In an indexer, rollers on a turret must run level with the cam's axis. Casting and turning errors add up, so the height is corrected at assembly under the flange of the turret's bearing carrier.

- The carrier's spigot is 360 mm in diameter and its flange 410 mm.
- The nominal gap under the flange is 0.5 mm; the fitter measures each unit and needs other thicknesses to hand.
- Twelve M8 screws pass through on a 388 mm circle, the first at 15°.
- Two M10 jacking screws on the same circle, at 90° and 270°, must reach the housing.
- 14.8 kN of thrust presses on it, besides the screws' clamping. Oil is sealed elsewhere.
- One per unit, 120 units a year.

The thickness is the only dimension that has to be exact, and rolled strip already has it. I cut a flat ring from hard spring steel strip with a laser and choose the gauge to suit each unit; 0.5 mm is the nominal one. A single layer has no inner joints to settle under the screws, as a stack of foils would.

The bore is 362 mm, 1 mm clear of the spigot all round, so the shim never does the centring. The outside matches the 410 mm flange, which spreads the load over the whole seat.

All fourteen holes are 11 mm. That lets the jacking screws through to the housing and gives the M8 screws ample room, so the thin ring drops into place without being pulled about.

CAD program (CadQuery, mm):

```python
"""Height shim."""

import cadquery as cq

EDGE = 1
CLEARANCE = {8: 9, 10: 11}
JACK_D = 10
SHIM_T = 0.5
RETAINER_SPIGOT_D, RETAINER_FLANGE_D = 360, 410  # of the turret's bearing carrier
RETAINER_SCREWS = (388, 12, 15)

screw_circle_d, screw_count, screw_start = RETAINER_SCREWS

# cut from the gauge of strip that brings the rollers level with the cam's axis
shim = (
    cq.Workplane("XY")
    .circle(RETAINER_FLANGE_D / 2)
    .circle((RETAINER_SPIGOT_D + 2 * EDGE) / 2)
    .polarArray(screw_circle_d / 2, screw_start, 360, screw_count)
    .circle(CLEARANCE[JACK_D] / 2)
    # Clearance for the carrier's two M10 jacking screws, which press on the housing
    .polarArray(screw_circle_d / 2, 90, 360, 2)
    .circle(CLEARANCE[JACK_D] / 2)
    .extrude(SHIM_T)
)

result = shim
```
